This link joins a robot's upper arm to its forearm; 1,500 a year, IP67. Datum: elbow axis along y (left), x forward, z up, mm.

- It swings −190° to 63° between cheeks at y = ±59.
- Left: reducer output, 62 across, face at y = 38.5, eight M4 on a 46 circle, 4 mm pin at +x; body 74, seal 74 × 88 × 7.
- Right: fixed journal with bearing 60 × 78 × 10 and seal 65 × 78 × 4.
- A 12 mm stop pin in the right cheek, 48.5 from the axis and 60° below +x, reaches y = −47.
- Forearm roll axis along x at z = 45: reducer seat x = 68.5, twelve M3 and a 3 mm pin (at +y) on a 74 circle, body 64, seal 70 × 90 × 7; input bearing 40 × 52 × 7 at x = −50 to −43. The forearm turns beyond x = 91.5.
- Roll motor: 40 square, 100 long, axis z = −7, plate at x = −50 with four M3 at y = ±28, z = −20 and 6.
- Harness passes from journal to rear, under a cap.

Peaks: elbow 96 N m, roll 34 N m.

Two crossing joints, a motor and a harness share this link, so it is a hollow A356 casting with 5 mm walls, gravity die cast round a sand core, milled from four sides and drilled from below for the zeroing gauge.

It is 114 mm wide, which leaves 2 mm at each cheek. The hub bulges from 57 mm radius at the cheeks to 71 in the middle. The front face ends at x = 90.5, 1 mm short of the forearm.

The roll reducer's seat is bored from the front and the input bearing's seat from the rear, both on one axis. The bearing's bore is 52.01, in which its ring can slide; the reducer alone then locates the input. A 9 mm rear bulkhead carries bearing and motor, with windows for motor, plugs and harness.

The eight M4 at the elbow hold 8 × 4 kN × 0.15 × 23 mm = 110 N m by friction, against 96.

The stop pin runs in an arc 13 wide and 11 deep in the right face, with 1 mm under its end. At the peak it pushes with 96 / 0.0485 = 2 kN.

The part in build123d (millimetres):

```python
"""Elbow."""

import math
from collections import namedtuple
from functools import cache
from build123d import *

FRONT = (1, 0, 0)
BACK = (-1, 0, 0)
LEFT = (0, 1, 0)
RIGHT = (0, -1, 0)
DOWN = (0, 0, -1)
ELBOW_RISE = 45
RANGE = {"J1": (-170, 170), "J2": (-80, 135), "J3": (-190, 63), "J4": (-190, 190), "J5": (-120, 120), "J6": (-360, 360)}
PITCH = {3: 0.5, 4: 0.7, 5: 0.8, 6: 1, 8: 1.25, 10: 1.5, 14: 1.5}
CLEAR = {3: 3.4, 4: 4.5, 5: 5.5, 6: 6.6, 10: 11}
CAP_HEAD = {3: (5.5, 2.5), 4: (7, 3), 5: (8.5, 4), 6: (10, 5), 8: (13, 6), 10: (16, 8)}  # ISO 4762: head, key
DRAFT = 1.5
WALL, STOCK = 5, 1.5  # of the castings
SCREW_LAND, LAND_T = 5, 4  # what a gasket's land round a screw is wider than the head, and its thickness
TIGHT = 0.02
SLIDE = 0.01
DOWEL_HOLE = 6
INDEX = (3, 3.5)  # each joint has a hole on either side, which a two-pin gauge spans at the joint's zero
Unit = namedtuple("Unit", "od thick pcd screws m body below output lip out_d out_pcd out_screws out_m bore shaft in_d in_pcd end")
UNIT_20 = Unit(91, 8, 84, 12, 3, 74, 7, 37.5, 3, 62, 46, 8, 4, 21, 26, 34, 27.5, 13)
UNIT_17 = Unit(84, 7, 74, 12, 3, 64, 28.5, 20, 3, 54, 40, 12, 3, 20, 24, 32, 25.5, 35.5)
PILOT = 2  # how deep an output stands in its link
Motor = namedtuple("Motor", "watts frame length pilot pcd shaft reach grip flange m brake")
MOTOR_150 = Motor(150, 40, 100, 30, 46, 8, 21, 3.5, 6, 4, 24)
Tooth = namedtuple("Tooth", "pitch width face land back rib groove flange hub hub_d set_m")
HTD5 = Tooth(5, 9, 10, 0.57, 1.17, (1.49, 2.06, 0.43), (1.6, 2.2, 0.48), 1.2, 7.5, 30, 5)
HTD3 = Tooth(3, 6, 7.5, 0.38, 0.8, (0.87, 1.17, 0.26), (0.95, 1.28, 0.28), 1, 7, 16, 3)
HTD3_WIDE = HTD3._replace(width=9, face=9.5)
Belt = namedtuple("Belt", "tooth teeth driver driven")
BELTS = {"J1": Belt(HTD5, 66, 25, 40), "J2": Belt(HTD5, 85, 36, 36), "J3": Belt(HTD5, 104, 32, 30),
         "J4": Belt(HTD3, 76, 34, 48), "J5": Belt(HTD3, 132, 30, 42), "J6": Belt(HTD3_WIDE, 104, 14, 60)}


def pitch_radius(tooth, teeth):
    return teeth * tooth.pitch / math.tau


def centres(belt):
    """The distance between the pulleys at which a belt is tight."""
    step = pitch_radius(belt.tooth, belt.driven) - pitch_radius(belt.tooth, belt.driver)
    free = (belt.teeth - (belt.driver + belt.driven) / 2) * belt.tooth.pitch / 2
    apart = free
    for _ in range(8):
        apart = (free - step * math.asin(step / apart)) / math.cos(math.asin(step / apart))
    return apart


def polar(r, angle, about=(0, 0)):
    return about[0] + r * math.cos(math.radians(angle)), about[1] + r * math.sin(math.radians(angle))


def ring(pcd, count, about=(0, 0), start=0.5):
    """A bolt circle; its first hole stands that share of a step off the first axis."""
    return [polar(pcd / 2, 360 * (k + start) / count, about) for k in range(count)]


CHEEK = 9  # where a unit or a journal is screwed on
WEB = {"J2": 7, "J3": 6}  # between an output and its screws' heads
UNIT_SEAL = {"J2": (90, 104, 7), "J3": (74, 88, 7)}
JOURNAL_BEARING = (60, 78, 10)
JOURNAL_DEEP, FLOAT = 16, 0.5  # from a hub's face to the bearing's shoulder; how far the journal can slide each way in it
STOP_R, STOP_ANGLE, TRACK, OVERRUN = 48.5, -60, (13, 11), 0.5  # the arc's width and depth; degrees past the range
STOP_BUFFER = (12, 8, 12)
ELBOW_HALF, ELBOW_HIGH, ELBOW_CORNER = 57, 55, 22
ELBOW_HUB_R = (57, 71)  # at the cheeks and in the middle
ELBOW_FRONT, ELBOW_BACK, ELBOW_LOW = 90.5, -59, -40
CAP_SCREWS = [(s * y, z) for s in (-1, 1) for y, z in ((43, -28), (48, 72))]
J4_AT = (0, ELBOW_RISE)
J4_SEAT = 68.5
J4_FACE = -50
J4_MOTOR = (0, ELBOW_RISE - centres(BELTS["J4"]))
J4_BEARING, J4_RETAINERS = (40, 52, 7), ring(59, 2, J4_AT, 0.25)  # it takes the belt's pull, and floats in its bore, so that the unit alone locates the tube
GUARD_SEAT = (60, -35)
J4_SEAL = (70, 90, 7)
ELBOW_WINDOW = (-40, 56, 19)
ELBOW_BULKHEAD = 9
PLUG_SLOTS = [(-15, 15, -34.5, -7), (-41, 0, -16, 2)]  # the J4 motor slides in with its leads plugged: under it for the plugs, and beside it for the leads
CAP_POSTS, CAP_POST_X = [(-42, 36), (36, 20)], -55.5  # standoffs under the cap, for the break connector and the clip after it
SMALL_POSTS = [(a, b) for a in (-13, 13) for b in (-28, 28)]  # round a 40 mm motor


def wrap(circles, inset=0.0):
    """The arcs (start, middle, end) of an outline; straight tangents join them."""
    circles = [(x, y, r - inset) for x, y, r in circles]
    leave = [math.atan2(b[1] - a[1], b[0] - a[0]) - math.acos((a[2] - b[2]) / math.dist(a[:2], b[:2])) for a, b in zip(circles, circles[1:] + circles[:1])]
    arcs = []
    for (x, y, r), first, last in zip(circles, leave[-1:] + leave, leave):
        turn = (last - first) % math.tau - (math.tau if r < 0 else 0)
        arcs.append([(x + r * math.cos(first + turn * t), y + r * math.sin(first + turn * t)) for t in (0, 0.5, 1)])
    return arcs


def outline(circles, inset=0.0):
    arcs = wrap(circles, inset)
    edges = [e for arc, then in zip(arcs, arcs[1:] + arcs[:1]) for e in (Edge.make_three_point_arc(*arc), Edge.make_line(arc[2], then[0]))]
    return Face(Wire(edges))


def side(y):
    """The plane of a side view at y."""
    return Plane.XZ.offset(-y)


def oblong(x0, x1, y0, y1, r):
    return [(x1 - r, y0 + r, r), (x1 - r, y1 - r, r), (x0 + r, y1 - r, r), (x0 + r, y0 + r, r)]


def slab(circles, half, inset=0.0, draft=DRAFT):
    """An outline drawn out to y = -half and half, where it has its size; it is drafted from the parting at y = 0."""
    with BuildPart() as body:
        extrude(side(0) * outline(circles, inset - half * math.tan(math.radians(draft))), amount=half, taper=draft)
        mirror(about=Plane.XZ)
    return body.part


def seat(at, way, across=None):
    """A place at a point with its z along a way."""
    return Plane(at, across or (LEFT if way[0] else FRONT), way).location


def at_x(x, spots):
    return [(x, y, z) for y, z in spots]


def at_y(y, spots):
    return [(x, y, z) for x, z in spots]


def rods(starts, way, d, length, taper=0.0):
    """Round bars from those points along a way, d across where they start."""
    bar = Solid.make_cone(d / 2, d / 2 - length * math.tan(math.radians(taper)), length) if taper else Solid.make_cylinder(d / 2, length)
    return [seat(p, way) * bar for p in starts]


def block(x0, x1, y0, y1, z0, z1):
    return Solid.make_box(x1 - x0, y1 - y0, z1 - z0, Plane((x0, y0, z0)))


def corners(sizes, about=(0, 0)):
    return [(about[0] + s * sizes[0] / 2, about[1] + t * sizes[1] / 2) for s, t in ((1, -1), (1, 1), (-1, 1), (-1, -1))]


def panel(sizes, r, about=(0, 0)):
    return [(*p, r) for p in corners((sizes[0] - 2 * r, sizes[1] - 2 * r), about)]


Facing = namedtuple("Facing", "way level above", defaults=(None,))  # all beyond that plane comes off, or all from a height up
Pocket = namedtuple("Pocket", "way level circles height")  # an outline, in the two other coordinates, down to that level
Seat = namedtuple("Seat", "way at d depth lead", defaults=(0.5,))  # a round seat with a lead-in
Trough = namedtuple("Trough", "way at d core depth lead", defaults=(0,))  # a seat round a core that stays
Holes = namedtuple("Holes", "way spots d depth")  # drilled, with a flat end or right through
Pins = namedtuple("Pins", "way spots d depth")  # reamed H7
Taps = namedtuple("Taps", "way spots m depth blind", defaults=(True,))


def view(way, level):
    """The plane square to a way in which an outline's two coordinates count."""
    return Plane.YZ.offset(level) if way[0] else side(level) if way[1] else Plane.XY.offset(level)


def cutter(profile):
    """A solid of revolution from (radius, depth) points."""
    return Solid.revolve(Face(Wire.make_polygon([(r, 0, -depth) for r, depth in [(0, profile[0][1]), *profile] + [(0, profile[-1][1])] * bool(profile[-1][0])])), 360, Axis.Z)


def pilot_depth(tap):
    return tap.depth + 2 * PITCH[tap.m]


def removed(cut):
    """The solids that a machined feature takes away."""
    if isinstance(cut, Facing):
        return [Solid.extrude(view(cut.way, cut.level) * Pos(0, 600 + cut.above if cut.above else 0) * Face.make_rect(1200, 1200), Vector(cut.way) * 50)]
    if isinstance(cut, Pocket):
        return [Solid.extrude(view(cut.way, cut.level) * outline(cut.circles), Vector(cut.way) * cut.height)]
    if isinstance(cut, Seat):
        r = cut.d / 2
        return [seat(cut.at, cut.way) * cutter([(r + cut.lead, -0.2), (r + cut.lead, 0), (r, cut.lead), (r, cut.depth)] if cut.lead else [(r, -0.2), (r, cut.depth)])]
    if isinstance(cut, Trough):
        r, core = cut.d / 2, cut.core / 2
        inner, outer = [[(at + s * cut.lead, -0.2), *[(at + s * cut.lead, 0), (at, cut.lead)] * bool(cut.lead), (at, cut.depth)] for at, s in ((core, -1), (r, 1))]
        return [seat(cut.at, cut.way) * Solid.revolve(Face(Wire.make_polygon([(x, 0, -depth) for x, depth in inner + outer[::-1]])), 360, Axis.Z)]
    if isinstance(cut, (Holes, Pins)):
        tool = cutter([(cut.d / 2, -0.2), (cut.d / 2, cut.depth)])
    elif cut.blind:
        r = (cut.m - PITCH[cut.m]) / 2
        tool = cutter([(cut.m / 2, -0.2), (cut.m / 2, cut.depth), (r, cut.depth), (r, pilot_depth(cut)), (0, pilot_depth(cut) + r * math.tan(math.radians(20)))])
    else:
        tool = cutter([(cut.m / 2, -0.2), (cut.m / 2, cut.depth + 0.2)])
    return [seat(p, cut.way) * tool for p in cut.spots]


def machine(cuts):
    """Takes the features off the part that is being built, one after the other."""
    for cut in cuts:
        add(removed(cut), mode=Mode.SUBTRACT)


def cored(cuts):
    """The large seats as they are cast: with stock on wall and floor."""
    return [seat(c.at, c.way) * cutter([(c.d / 2 - STOCK, -4), (c.d / 2 - STOCK, c.depth - STOCK)]) for c in cuts if isinstance(c, Seat) and c.d > 20 and c.depth > 3]


def unit_screws(unit, about=(0, 0)):
    return ring(unit.pcd, unit.screws, about)


def output_screws(unit, about=(0, 0)):
    return ring(unit.out_pcd, unit.out_screws, about)


def dowel_spot(pcd, about=(0, 0)):
    """Between two screws of a bolt circle."""
    return ring(pcd, 1, about, 0)


def index(way, spot):
    """A hole for the zeroing gauge, begun just clear of the surface."""
    return Holes(way, [spot], *INDEX)


def motor_window(motor, about, way, level, depth):
    return Solid.extrude(view(way, level) * outline(panel((motor.frame + 4, motor.frame + 4), motor.frame / 8, about)), Vector(way) * -depth)


def post_cuts(way, spots):
    """The faced and tapped end of a boss, for a clip or a standoff."""
    return [c for p in spots for c in (Seat(way, tuple(Vector(p) + Vector(way) * 2), 16, 2, 0), Taps(way, [p], 5, 10))]


def output_y(unit, gap):
    return gap + CHEEK + unit.thick - unit.output


def hub_cuts(joint, unit, half):
    """A hub between two cheeks: seal and output on the left, seal and bearing on the right."""
    y, seal = output_y(unit, half + 2), UNIT_SEAL[joint]
    return [Seat(LEFT, (0, half, 0), seal[1], seal[2]), Seat(LEFT, (0, half - seal[2], 0), unit.body + 3, half - seal[2] - y - PILOT, 0),
            Seat(LEFT, (0, y + PILOT, 0), unit.out_d, PILOT), Holes(LEFT, at_y(y, output_screws(unit)), CLEAR[4], WEB[joint] + 2), Pins(LEFT, at_y(y, dowel_spot(unit.out_pcd)), unit.out_m, WEB[joint] + 3),
            Seat(RIGHT, (0, -half, 0), JOURNAL_BEARING[1] - TIGHT, JOURNAL_DEEP), Seat(RIGHT, (0, JOURNAL_DEEP - half, 0), JOURNAL_BEARING[1] - 6, 6, 0),
            Seat(RIGHT, (0, y - WEB[joint] - 2, 0), unit.out_pcd + 10, 2, 0)]


def hub_walls(joint, unit, half):
    """The metal round those seats."""
    y = output_y(unit, half + 2) - WEB[joint] - STOCK
    cup = seat((0, y, 0), RIGHT) * cutter([(unit.body / 2 + 3, 0), (unit.body / 2 + 7, 4), (unit.body / 2 + 7, half - y - 15), (UNIT_SEAL[joint][1] / 2 + WALL, half - y - 11), (UNIT_SEAL[joint][1] / 2 + WALL, half - y)])
    return [cup - rods([(0, y - 1, 0)], LEFT, unit.out_pcd - 16, 20), *rods([(0, -half, 0)], LEFT, JOURNAL_BEARING[1] + 12, JOURNAL_DEEP + 3)]


J4_POSTS = [(J4_MOTOR[0] + b, J4_MOTOR[1] + a) for a, b in SMALL_POSTS]
J4_SEAL_X = ELBOW_FRONT - J4_SEAL[2]
TRACK_ENDS = [end + STOP_ANGLE + s * (OVERRUN - math.degrees((TRACK[0] - STOP_BUFFER[0]) / 2 / STOP_R)) for end, s in zip(RANGE["J3"], (-1, 1))]
J4_BORE, RETAINER_X = J4_BEARING[1] + SLIDE, J4_FACE - FLOAT
ELBOW_CUTS = [
    *hub_cuts("J3", UNIT_20, ELBOW_HALF),
    Facing(FRONT, ELBOW_FRONT), Seat(FRONT, (ELBOW_FRONT, *J4_AT), *J4_SEAL[1:]), Seat(FRONT, (J4_SEAL_X, *J4_AT), UNIT_17.od + 2, J4_SEAL_X - J4_SEAT, 0), Seat(FRONT, (J4_SEAT, *J4_AT), UNIT_17.body, 10),
    Taps(FRONT, at_x(J4_SEAT, unit_screws(UNIT_17, J4_AT)), 3, 7, False), Pins(FRONT, at_x(J4_SEAT, dowel_spot(UNIT_17.pcd, J4_AT)), UNIT_17.m, DOWEL_HOLE),
    index(RIGHT, (0, -ELBOW_HALF - 1, 63)), index(DOWN, (ELBOW_FRONT - 4, 0, ELBOW_RISE - ELBOW_HIGH - 1)),
    Facing(BACK, ELBOW_BACK), Taps(BACK, at_x(ELBOW_BACK, CAP_SCREWS), 4, 8), Pocket(BACK, J4_FACE, panel((74, 48), 8, J4_MOTOR), 11), Taps(BACK, at_x(J4_FACE, J4_POSTS), 3, ELBOW_BULKHEAD, False),
    Seat(BACK, (J4_FACE - STOCK, *J4_AT), J4_BORE, GUARD_SEAT[1] - J4_FACE + 2 * STOCK), Seat(BACK, (J4_FACE - STOCK, *ELBOW_WINDOW[:2]), ELBOW_WINDOW[2], ELBOW_BULKHEAD + 2 * STOCK, 0),
    *[Seat(BACK, p, 12, STOCK - FLOAT, 0) for p in at_x(J4_FACE - STOCK, J4_RETAINERS)], Taps(BACK, at_x(RETAINER_X, J4_RETAINERS), 3, 8.5), *post_cuts(BACK, at_x(CAP_POST_X, CAP_POSTS))]


def elbow_section(low, high, half=ELBOW_HALF):
    """Across the elbow: top and bottom fall away from the middle, the corners are round."""
    r, x = ELBOW_CORNER, half - ELBOW_CORNER
    return [(x, low + r + 1.5, r), (x, high - r - 1.5, r), (0, high - r - 4, r + 4), (-x, high - r - 1.5, r), (-x, low + r + 1.5, r), (0, low + r + 4, r + 4)]


ELBOW_REAR = elbow_section(ELBOW_LOW, ELBOW_RISE + ELBOW_HIGH)
ELBOW_NOSE = elbow_section(ELBOW_RISE - ELBOW_HIGH, ELBOW_RISE + ELBOW_HIGH)


def elbow_shape(past, inset=0.0):
    with BuildPart() as elbow:
        extrude(Plane.YZ * outline(ELBOW_NOSE, inset), amount=ELBOW_FRONT + past)
        extrude(Plane.YZ * outline(ELBOW_REAR, inset), amount=ELBOW_BACK - past)
        with BuildSketch():
            with BuildLine():
                rim = [(-ELBOW_HUB_R[0] + 0.6 * inset, s * (ELBOW_HALF - inset)) for s in (1, -1)]
                ThreePointArc(rim[0], (inset - ELBOW_HUB_R[1], 0), rim[1])
                Polyline(rim[1], (0, rim[1][1]), (0, rim[0][1]), rim[0])
            make_face()
        revolve(axis=Axis.Y)
    return elbow.part


@cache
def elbow_body():
    with BuildPart() as elbow:
        add(elbow_shape(5))
        add(slab(oblong(ELBOW_BACK - 1, ELBOW_FRONT + 1, -90, 130, 5), ELBOW_HALF + 1), mode=Mode.INTERSECT)
        extrude(stop_track(TRACK[0] - 2 * STOCK), amount=TRACK[1] - STOCK, dir=LEFT, taper=2 * DRAFT, mode=Mode.SUBTRACT)
    return elbow.part


@cache
def elbow_core():
    with BuildPart() as bulkhead:
        add(block(J4_FACE - STOCK, J4_FACE + ELBOW_BULKHEAD, -60, 60, -60, 110))
        add(rods([(J4_FACE, *J4_AT)], FRONT, GUARD_SEAT[0], GUARD_SEAT[1] - J4_FACE) + rods(at_x(CAP_POST_X - STOCK, CAP_POSTS), FRONT, 11, 8))
        add(motor_window(MOTOR_150, J4_MOTOR, BACK, J4_FACE - 3, 22), mode=Mode.SUBTRACT)
        for slot in PLUG_SLOTS:
            extrude(Plane.YZ.offset(J4_FACE - 3) * outline(oblong(*slot, 2)), amount=16, mode=Mode.SUBTRACT)
        add([r for s in (1, -1) for r in rods([(J4_FACE - 3, s * ELBOW_WINDOW[0], ELBOW_WINDOW[1])], FRONT, ELBOW_WINDOW[2] - s * 2 * STOCK, 16)], mode=Mode.SUBTRACT)
        extrude(Plane.YZ.offset(J4_FACE - 3) * outline(oblong(-30, 30, 77, 91, 6)), amount=16, mode=Mode.SUBTRACT)
    with BuildPart() as core:
        add(elbow_shape(20, WALL))
        add([bulkhead.part, block(J4_SEAT - 7, J4_SEAT + STOCK, -60, 60, -20, 110), block(J4_SEAL_X - 2, ELBOW_FRONT + 30, -60, 60, -20, 110)], mode=Mode.SUBTRACT)
        add(rods(at_x(ELBOW_BACK - 30, CAP_SCREWS), FRONT, 11, 44), mode=Mode.SUBTRACT)
        for y, z in CAP_SCREWS:
            extrude(Plane.YZ.offset(ELBOW_BACK - 30) * outline([(k * y, z, (CAP_HEAD[4][0] + SCREW_LAND) / 2) for k in (1, 1.2)]), amount=30 + LAND_T, dir=FRONT, mode=Mode.SUBTRACT)
        add(hub_walls("J3", UNIT_20, ELBOW_HALF), mode=Mode.SUBTRACT)
        extrude(stop_track(TRACK[0] + 6), amount=TRACK[1] + 3, dir=LEFT, mode=Mode.SUBTRACT)
        add(cored(ELBOW_CUTS) + rods([(ELBOW_FRONT, *J4_AT)], FRONT, J4_SEAL[1] - 2 * STOCK, 20))
        add([r for way, d in ((LEFT, UNIT_SEAL["J3"][1]), (RIGHT, JOURNAL_BEARING[1])) for r in rods([(0, way[1] * ELBOW_HALF, 0)], way, d - 2 * STOCK, 20)])
        add(rods([(0, 25, 0)], LEFT, UNIT_20.out_pcd - 16, 25))
    return core.part


def stop_track(wide):
    with BuildSketch(side(-ELBOW_HALF)) as track:
        SlotArc(Edge.make_circle(STOP_R, start_angle=TRACK_ENDS[0], end_angle=TRACK_ENDS[1]), wide)
    return track.sketch.face()


with BuildPart() as elbow:
    add(elbow_body())
    add(elbow_core(), mode=Mode.SUBTRACT)
    machine(ELBOW_CUTS)
    extrude(stop_track(TRACK[0]), amount=TRACK[1], dir=LEFT, mode=Mode.SUBTRACT)

result = elbow.part
```
